- Job: one of two opposite walls of a square drum that carries a small desktop robot arm and houses the servo that turns it.
- Datum: the wall's centre.
- Above and below: two discs, 3 mm thick, with faces 40 mm apart. Each has a slot 23.9 x 2.9 mm, centred on the wall. A sliding disc lies flat on the upper one, so nothing may stand above it.
- Left and right: two walls, 3 mm thick, with inner faces 51 mm and outer faces 57 mm apart. Each has an edge notch 19.9 mm high at mid-height, through its full thickness.
- The servo's lead leaves through one of the two walls, with its 7.7 x 2.5 mm plug already on. Pupils may put either wall there.
- Load: about 4 N downward from the arm's sliding foot.
- Dry classroom; pupils join the drum by hand. 2,000 a year.

The neighbours' slots call for a 3 mm sheet with square tabs. I cut it from MDF by laser, which needs no tool and leaves no cutter radius where a tab must seat.

The body is 51 x 40 mm and fits between the side walls. A 20 mm finger at each end fills the 19.9 notch and ends flush at 57 mm overall; the 0.1 mm of pinch holds it. Tabs 24 mm wide press into both discs. They are only 2.8 mm high, so they end 0.2 below the face on which the sliding disc lies. Chamfers of 0.5 mm start every tab by hand.

The opening in the middle is 10 x 5 mm and passes the 7.7 x 2.5 plug. The 4 N load is trivial for a wall of this section.

The model, in CadQuery:

```python
"""Slotted wall. The origin is the middle of one face, so the wall's centre lies at z = 1.5."""

import cadquery as cq

SHEET = 3
TAB_LEAD = 0.5  # chamfer that starts a tab in its slot
DRUM_SIDE, WALL_H, WALL_FINGER, WALL_TAB = 57, 40, 20, 24
WALL_TAB_H = SHEET - 0.2  # never proud of its disc
LEAD_SLOT = (10, 5)


def tabs(width, height):
    """A strip whose ends are tabs, with a lead-in at each corner."""
    return (
        cq.Workplane("XY")
        .rect(width, height)
        .extrude(SHEET)
        .edges("|Z")
        .chamfer(TAB_LEAD)
    )


wall = (
    cq.Workplane("XY")
    .rect(DRUM_SIDE - 2 * SHEET, WALL_H)
    .extrude(SHEET)
    .union(tabs(DRUM_SIDE, WALL_FINGER))
    .union(tabs(WALL_TAB, WALL_H + 2 * WALL_TAB_H))
    .faces(">Z")
    .workplane(origin=(0, 0, 0))
    .rect(*LEAD_SLOT)
    .cutThruAll()
)

result = wall
```
